Coolant must not creep under a motor's terminal box into the openings beneath it. The seal lies on the motor's housing, which reaches 118 °C, on a flat band 45.3 mm wide between cooling grooves. Cast stops hold the box 1.2 mm above it. Measured from the middle of the sealed area, with y along the motor, the seal has to enclose a 20 mm lead hole at (0, 26), a 20 mm earthing face at (8, 3), a 5 mm pin at (-9, -31) and four M4 screws at (±14, 34) and (±14, -19), each within an 8 mm stop. The box's foot covers 84 mm along y. One goes into each of 2,000 motors a year.

One closed frame round all the openings is simpler than a seal round each, and it keeps the screws inside the dry area.

At 118 °C nitrile rubber would harden, so the sheet is FKM, cut on a steel-rule die. It is 1.5 mm thick; the stops squeeze it to 1.2 mm, a fifth, however hard the screws are tightened.

The frame is 45 x 84 mm outside, which just stays on the flat band: a wider one would bridge the grooves and leak. Its land is 3.5 mm wide, leaving a window of 38 x 77 mm. The screw stops reach 18 mm from the middle across and 38 mm along, the window 19 and 38.5 mm, so they don't pinch the rubber. The inner corners have a 4 mm radius to go round those stops.

The part in FreeCAD (millimetres):

```python
"""Foot gasket. It runs round the leads' hole, the earth lug, the four screws and the pin."""

import FreeCAD as App
import Part
from FreeCAD import Vector

GASKET_T = 1.5
GASKET_LAND = 3.5
FOOT_W = 84
FOOT_GASKET_W = 45
STOP_D = 8
FOOT_GASKET = (FOOT_GASKET_W, FOOT_W, STOP_D / 2 + GASKET_LAND)  # width, length, corner radius
FOOT_WINDOW = (FOOT_GASKET_W - 2 * GASKET_LAND, FOOT_W - 2 * GASKET_LAND, STOP_D / 2)


def rounded_block(width, length, radius, height):
    block = Part.makeBox(width, length, height, Vector(-width / 2, -length / 2, 0))
    corners = [e for e in block.Edges if abs(e.CenterOfMass.z - height / 2) < 1e-6]
    return block.makeFillet(radius, corners)


gasket = rounded_block(*FOOT_GASKET, GASKET_T)
window = rounded_block(*FOOT_WINDOW, GASKET_T + 2).translated(Vector(0, 0, -1))

result = gasket.cut(window)
Part.show(result)
```
